Eight pins a year are needed for the hinges that join a satellite's solar wings to its body. Each hinge has a leaf 32 mm long with a knuckle at either end, and between them a bracket with two knuckles of its own, 0.6 mm from the leaf's. All are bored 1.6 mm. The pin must turn freely, stay in place through launch, and come out again with hand tools. The wing swings 97 degrees once in orbit, in vacuum, and stops with a blow that puts about 350 N on each hinge, shared between its two ends.

Half the blow crosses each gap between knuckles, so the pin sees 175 N on 1.9 mm², or 92 MPa in shear. Bending across the gaps comes on top and is the harsher part, so I choose 420 stainless, turned, hardened and ground, and not a soft grade.

The diameter is 1.56 mm, which gives 0.04 mm of play in the bores. Retaining rings hold it at both ends, because a pressed or riveted pin would not come out cleanly. Their grooves are 0.4 mm wide and 1.2 mm in diameter, and start exactly 16 mm from the middle, at the leaf's ends. Outside each groove 0.9 mm of pin remains to back up the ring, 0.7 mm of it at full diameter, and so the pin is 34.6 mm long. Both ends are chamfered 0.2 mm to find the knuckles.

CAD program (build123d, mm):

```python
"""Hinge pin."""

from build123d import *

HINGE_L = 32
PIN_HOLE = 1.6
PIN_PLAY = 0.04
PIN_D = PIN_HOLE - PIN_PLAY
GROOVE_D = 1.2
GROOVE_W = 0.4
PIN_END = 0.9


def turned(*corners):
    """A body of revolution about z through (diameter, z) corners."""
    with BuildSketch(Plane.XZ) as half:
        Polygon(*[(d / 2, z) for d, z in corners], align=None)
    revolve(half.sketch, Axis.Z)


hinge = HINGE_L

groove = hinge / 2
end = groove + GROOVE_W + PIN_END
half = [(PIN_D, groove), (GROOVE_D, groove), (GROOVE_D, groove + GROOVE_W), (PIN_D, groove + GROOVE_W), (PIN_D, end - 0.2), (PIN_D - 0.4, end), (0, end)]
with BuildPart() as pin:
    turned(*[(d, -z) for d, z in reversed(half)], *half)

result = pin.part
```
